The axle of a prosthetic knee is pressed into a fork from one side, and this part secures it from the other. Measured inwards from the cheek's outer face, it passes a 4.5 mm hole through 2.5 mm of aluminium, then meets the axle's end at 2.6 mm, tapped M4 for 5.8 mm. It carries no weight, only the pull that ties the two cheeks together, but it sits under a foam cover and close to clothing, in sweat; 1,200 a year, fitted with a hand key.

A catalogue screw's head would stand up under the cover, so this one is turned with a low dome: 8.5 mm across, 1.6 mm high, its rim rounded by 0.6 mm. The head covers the 4.5 mm hole with 2 mm of bearing all round.

The shank is 7.2 mm long and so reaches 4.6 mm into the axle, short of the end of its thread. A 3.1 mm relief below the head, 1.5 mm long, gives the threading tool its run-out and lies within the cheek's wall, where no thread is needed.

The low head has a 1.5 mm hexagon socket, broached 1.3 mm deep. That limits the tightening torque, which is enough to retain but not to keep the screw from working loose as the wearer walks, so it is fitted with medium-strength thread locker on its thread. Hardened 420 keeps the small socket from rounding out, and passivating helps it against sweat.

The model, in OpenSCAD:

```openscad
// Axle screw.

$fn = 96;
eps = 0.01;

RELIEF_W = 1.5;
CAP_D = 8.5;
CAP_H = 1.6;
CAP_DOME_R = 9.5;
CAP_ROUND = 0.6;
CAP_AF = 1.5;
CAP_SOCKET = 1.3;
CAP_PILOT = 1.7;
CAP_THREAD = 4;
CAP_L = 7.2;
CAP_RELIEF_D = 3.1;

function drill_point(diameter, angle = 140) = diameter / 2 / tan(angle / 2);

// Points of an arc, clockwise, with its angles measured from the vertical
function arc(centre, r, from, to, steps) =
    [for (i = [0 : steps])
        let (a = from + (to - from) * i / steps)
        centre + r * [sin(a), cos(a)]];

// Half section of the domed axle screw; z = 0 is the underside of its head.
module axle_screw_section() {
    major = CAP_THREAD / 2;
    relief = CAP_RELIEF_D / 2;
    dome_centre = [0, CAP_H - CAP_DOME_R];

    // The rim's round touches the dome at this angle
    rim_angle = asin((CAP_D / 2 - CAP_ROUND) / (CAP_DOME_R - CAP_ROUND));
    round_centre = dome_centre
        + (CAP_DOME_R - CAP_ROUND) * [sin(rim_angle), cos(rim_angle)];

    polygon(concat(
        arc(dome_centre, CAP_DOME_R, 0, rim_angle, 24),
        // The first point of the round is the last one of the dome
        [for (i = [1 : 16]) arc(round_centre, CAP_ROUND, rim_angle, 90, 16)[i]],
        [
            [CAP_D / 2, 0],
            [relief, 0],
            [relief, -RELIEF_W],
            [major, -RELIEF_W],
            [major, major - relief - CAP_L],
            [relief, -CAP_L],
            [0, -CAP_L]
        ]
    ));
}

// Socket for a 1.5 mm key, with chip room below it
module socket() {
    floor_z = CAP_H - CAP_PILOT;

    translate([0, 0, CAP_H - CAP_SOCKET])
        cylinder(r = CAP_AF / 2 / cos(30), h = CAP_SOCKET + eps, $fn = 6);

    // Half a facet of turn lays the pilot's facets along the hexagon's flats
    rotate([0, 0, 180 / $fn])
        rotate_extrude()
            polygon([
                [0, CAP_H],
                [0, floor_z - drill_point(CAP_AF)],
                [CAP_AF / 2, floor_z],
                [CAP_AF / 2, CAP_H]
            ]);
}

difference() {
    rotate_extrude()
        axle_screw_section();
    socket();
}
```
